- Carries a robot's control box and battery above its shelf, and sheds about 12 W of driver heat.
- Datum: robot centre; x along, y across.
- Aluminium shelf, 10 mm below, under four aluminium spacers: M5 threads at ±111, ±95.
- Lifting handles rise from the shelf: 8 mm rod at y = ±94, within x = ±39. Fingers need room behind them.
- Box, with its long walls at y = ±74: M4 at x = -19 and 121, y = ±58. Cable glands up to 29 mm across hang from its floor at x = 36, 70 and 124, y = 0.
- Heat block, 32 × 25 mm, at (118, 34): M4 at (128, 40.5) and (108, 27.5).
- Battery dock: M4 at x = -128 and -92, y = -62.5 and 37.5.
- Lamps: M3 at x = ±161, y = -76 and -54.
- Room: 340 mm long inside the cover.
- Load about 3 kg; rain; 50 a year.

Box, dock and lamps on one plate can be wired at the bench and then dropped on as a unit. It also spreads the drivers' heat. The shelf leaves only a thin layer of air below, so most of that heat goes through the four spacers into the shelf. I choose 3 mm 5052: aluminium for the heat and the weather, and stiff enough flat for 3 kg on four points. Laser cutting makes every hole in one go, and no bends are needed.

The plate is 338 mm long, just inside the cover. Four screw points at y = ±95 would make it wide everywhere, so it has a pair of tabs on each side that reach 106 mm. Between the tabs it narrows to 78 mm from the centre. With the handle rods at y = ±94, that leaves 12 mm behind them, which is too little: a finger is up to 20 mm thick, and above the tray the box's wall leaves only 16 mm. A deeper waist can't mend this, so I ask the designer of the shelf and handles to move the handles and their holes out to y = ±108. With this waist, that gives 26 mm at the tray and 30 mm at the box.

Three 30 mm holes pass the glands. Those at x = 36 and 70 leave 4 mm of metal between them, enough where nothing pulls. M5 holes are 5.5 mm, M4 4.5 and M3 3.4.

The model, in build123d:

```python
"""Tray."""

from build123d import *

CLEAR = {3: 3.4, 4: 4.5, 5: 5.5, 6: 6.6, 8: 9}  # clearance holes
TRAY_T = 3
TRAY_X = 169
TRAY_Y = 86
TRAY_WAIST = 78
TAB_X, TAB_Y, TAB_SCREWS = (78, 143), 106, (222, 190)
LAMP_X = 161
LAMP_Y = 65
LAMP_PITCH = 22
BATTERY_X = -110
BATTERY_Y = (-85, 48)
DOCK_SCREWS = (36, 100)
BOX_X = 51
FLOOR_GLANDS = {"A": 36, "B": 70, "cutter": 124}
HEAT_AT = (118, 34)
HEAT_PITCH = (20, 13)
CUT = Mode.SUBTRACT


def corners(pitch, x=0, y=0):
    return [(x + i * pitch[0] / 2, y + j * pitch[1] / 2) for i in (-1, 1) for j in (-1, 1)]


def rounded(points, plane=Plane.XY):
    """An outline through (x, y) or (x, y, corner radius)."""
    with BuildSketch(plane) as outline:
        Polygon(*[p[:2] for p in points], align=None)
        for x, y, radius in (p for p in points if len(p) > 2):
            fillet(outline.vertices().sort_by_distance((x, y, 0))[0], radius)
    return outline.sketch


def both_sides(points):
    return [*points, *[(p[0], -p[1], *p[2:]) for p in reversed(points)]]


LAMPS = [(s * LAMP_X, -LAMP_Y) for s in (-1, 1)]
LAMP_STUDS = [(0, -LAMP_PITCH / 2), (0, LAMP_PITCH / 2)]
LAMP_SCREWS = [(x, y + dy) for x, y in LAMPS for _, dy in LAMP_STUDS]
DOCK_MID = sum(BATTERY_Y) / 2
DOCK_BOLTS = corners(DOCK_SCREWS, BATTERY_X, DOCK_MID + 6)
BOX_SCREWS = corners((140, 116), BOX_X)
HEAT_UPPER, HEAT_LOWER = ([(HEAT_AT[0] + s * HEAT_PITCH[0] / 2, HEAT_AT[1] + s * t * HEAT_PITCH[1] / 2) for s in (-1, 1)] for t in (-1, 1))  # the heat block's screws from above, which miss the tray, and those through the tray

side = [(TAB_X[0], TRAY_WAIST, 2), (TAB_X[0], TAB_Y - 11, 3), (TAB_X[0] + 12, TAB_Y, 6), (TAB_X[1] - 12, TAB_Y, 6), (TAB_X[1], TAB_Y - 11, 3), (TAB_X[1], TRAY_Y, 2), (TRAY_X, TRAY_Y, 2)]
with BuildPart() as tray:
    extrude(rounded(both_sides([*[(-x, y, r) for x, y, r in reversed(side)], *side])), TRAY_T, dir=(0, 0, 1))
    with BuildSketch():
        for x in FLOOR_GLANDS.values():
            with Locations((x, 0)):
                Circle(15)
        for d, points in ((CLEAR[5], corners(TAB_SCREWS)), (CLEAR[4], BOX_SCREWS + HEAT_LOWER + DOCK_BOLTS), (CLEAR[3], LAMP_SCREWS)):
            with Locations(*points):
                Circle(d / 2)
    extrude(amount=TRAY_T, mode=CUT)

result = tray.part
```
